A support pole pushes up against a ceiling through an H-shaped head. This is the crossbar of the H.

Positions are from the pole's axis. The side bars of the H are 40 mm wide and 25 mm high, and their inner faces are 239.5 mm to either side. They bear on the ceiling through pads 3 mm thick; the crossbar itself must not touch it. The pole's top tube, 34 mm across, is fixed under the middle, level with the side bars' undersides.

The pole pushes up with 1.7 kN, shared equally by the side bars. A user's pull can also twist the middle by up to 170 N m. Some customers will want to add 4.5 mm wood screws up into the ceiling. The head is joined up before it is plated and coated, so no liquid may stay trapped. One per pole, 20,000 poles a year.

The bar is bent and twisted at once, so I want a closed section: rectangular S355 tube, 40 × 25 × 1.5 mm. It is as high as the side bars, so it lies 3 mm below the ceiling until the pole is loaded, and wide enough for the 34 mm tube under it.

Half the thrust acts at the side bar's centre, 259.5 mm out: 850 × 259.5 = 221 N m. On 1,470 mm³ that is 150 MPa. The twist splits into 85 N m each way, or about 31 MPa of shear.

The thrust also bows the middle up towards the ceiling. With a second moment of area of 18,400 mm⁴ that is 850 × 259.5³ / (3 × 210,000 × 18,400) = 1.3 mm, which leaves a gap of 1.7 mm.

The length is 479 mm, sawn square to butt against the side bars for welding. That closes both ends, so two 5 mm holes go through both walls, 110 mm to one side of the middle and 205 mm to the other. They vent and drain the tube during plating, and take the wood screws.

The part in CadQuery (millimetres):

```python
"""Beam."""

import cadquery as cq

SCREW_D = 5  # for optional 4.5 mm wood screws
BRACE_L = 559
BOX_W, BOX_H, BOX_R = 40, 25, 3
BOX_WALL = 1.5
BEAM_HOLES = (-110, 205)  # through both walls, for screws into a joist; they also vent and drain the beam
BEAM_L = BRACE_L - 2 * BOX_W


def box_tube(length):
    """The head's rectangular tube, lying along x about the origin."""
    bore = (
        cq.Workplane("XY")
        .box(length, BOX_W - 2 * BOX_WALL, BOX_H - 2 * BOX_WALL)
        .edges("|X")
        .fillet(BOX_R - BOX_WALL)
    )
    return cq.Workplane("XY").box(length, BOX_W, BOX_H).edges("|X").fillet(BOX_R).cut(bore)


beam = (
    box_tube(BEAM_L)
    .faces(">Z")
    .workplane(origin=(0, 0, 0))
    .pushPoints([(x, 0) for x in BEAM_HOLES])
    .hole(SCREW_D)
)

result = beam
```
